We need 300 sprockets a year to drive the stainless slat chain of a bottle conveyor. The chain has a pitch of 38.1 mm. Its hinge knuckles are 12.4 mm across and fill a width of 42 mm. The slats' undersides lie 3.4 mm outside the line through the pins, their tops 6.4 mm.

Measured from the shaft's axis, the slat tops must run 68 mm up. The shaft is 25 mm across, with a key 8 mm wide and 36 mm long that stands 3 mm proud of it. There are 92 mm between the bearings, and the sprocket belongs in the middle. Nothing else on the shaft stops it from sliding along.

The gearmotor turns at 27 rpm and is rated at 16 N m. The chain runs dry and is wiped with water.

The slat tops at 68 mm put the pins at about 61.6, which is the pitch radius of ten teeth: 38.1 / (2 · sin 18°) = 61.65 mm. Nine would give 55.7.

I choose acetal because it runs dry against a steel chain. The rated torque pulls 16 / 0.0616 = 260 N at the teeth. At the key it makes 1280 N on about 28 x 3 mm, or 15 MPa, which acetal carries. The blank is turned from rod, the gaps are milled and the keyway is broached.

The wheel is 42 mm wide, like the hinge. Its 123 mm outside stays 0.5 mm under the slats where they lie across a tooth. The gaps are 14 mm round, centred 0.7 mm outside the pitch circle, so their floors come 0.1 mm under the knuckles.

An M6 set screw presses on the key and stops the wheel sliding. Its hole starts in the floor of a tooth gap, where a hexagon key can reach it.

The model, in build123d:

```python
"""Drive sprocket."""

from math import radians, sin
from build123d import *

CHAIN_PITCH = 38.1
HINGE_W = 42
TEETH = 10
PITCH_R = CHAIN_PITCH / 2 / sin(radians(180 / TEETH))
WHEEL_D = 123
GAP_D = 14
GAP_R = PITCH_R + 0.7
SHAFT_D = 25
KEY_W = 8
HUB_KEYWAY = 3.3
UP = (0, 0, 1)
RIGHT = (1, 0, 0)
REAR = (0, 1, 0)
CUT = Mode.SUBTRACT


def on(x, y, z, way=UP, across=None):
    """A place whose z axis points along way and whose x axis along across."""
    return Location(Plane((x, y, z), across or (REAR if way[0] else RIGHT), way))


def boss(d, z0, z1, mode=Mode.ADD):
    with Locations((0, 0, (z0 + z1) / 2)):
        Cylinder(d / 2, abs(z1 - z0), mode=mode)


def pad(w, h, z0, z1, at=(0, 0), mode=Mode.ADD):
    with Locations((*at, (z0 + z1) / 2)):
        Box(w, h, abs(z1 - z0), mode=mode)


def drill(d, depth, *places):
    """Holes that go in against each place's z axis."""
    with Locations(*places):
        boss(d, -depth, 0, CUT)


def chain_wheel():
    with BuildPart() as wheel:
        with BuildSketch():
            Circle(WHEEL_D / 2)
            with PolarLocations(GAP_R, TEETH, 90):
                Circle(GAP_D / 2, mode=CUT)
        extrude(amount=HINGE_W / 2, both=True)
    return wheel.part


with BuildPart() as sprocket:
    add(chain_wheel())
    Hole(SHAFT_D / 2)
    pad(KEY_W, 2 * HUB_KEYWAY, -HINGE_W / 2, HINGE_W / 2, (0, SHAFT_D / 2), CUT)  # keyed hub 25
    drill(6, 30, on(0, 40, 0, REAR))
    drill(7, 30, on(0, 62, 0, REAR))

result = sprocket.part
```
